A 2.5 g solar panel, 25 mm wide and 30 mm long, has to be fixed to the flat ABS deck of a toy car by a child without tools or liquid glue. Measured from the middle of the panel's back, two solder joints stand 0.9 mm proud at 10.7 mm to either side and 12.9 mm toward one end, and leads 0.6 mm thick leave them there. The joints must not touch the deck. The hand that presses the panel home may push with 50 N, the car gets as warm as 50 °C in the sun, and 200,000 a year are wanted.

With no tools and no liquid glue, the fixing must bring its own adhesive: double-sided foam tape, cut on a steel-rule die.

Thickness comes from the solder joints. At 1.5 mm the foam holds them 0.6 mm above the deck, and it gives a little under the hand instead of loading the panel at one hard spot. Whether the gap survives a 50 N push is to be tested.

The pad is 24 x 10 mm, nearly the panel's full width. Its 240 mm² spread a 50 N push over the pad's middle to 0.2 MPa. It sits 4.5 mm off the panel's middle, away from the joints, which leaves that end free for the leads. The middle of the panel still lies just over the foam, so its weight doesn't peel it. The overhanging end can tip if it is pressed there. Even at the panel's middle, 50 N would tip the joints onto the deck, as the foam is too soft to hold the panel level against a push 4.5 mm off the pad's middle. The joints lie 12.9 + 4.5 = 17.4 mm from there and would take about 50 x 4.5 / 17.4 = 13 N. So the instructions must show the child to press over the pad, on the half away from the leads.

Corners are rounded to 0.5 mm.

The model, in FreeCAD:

```python
"""Foam pad."""

import FreeCAD as App
import Part
from FreeCAD import Vector

PAD_L = 24
PAD_W = 10
PAD_T = 1.5
PAD_CORNER = 0.5

pad = Part.makeBox(PAD_L, PAD_W, PAD_T, Vector(-PAD_L / 2, -PAD_W / 2, 0))
corners = [
    e for e in pad.Edges
    if e.BoundBox.ZLength > PAD_T / 2
]
pad = pad.makeFillet(PAD_CORNER, corners)

result = pad
Part.show(result)
```
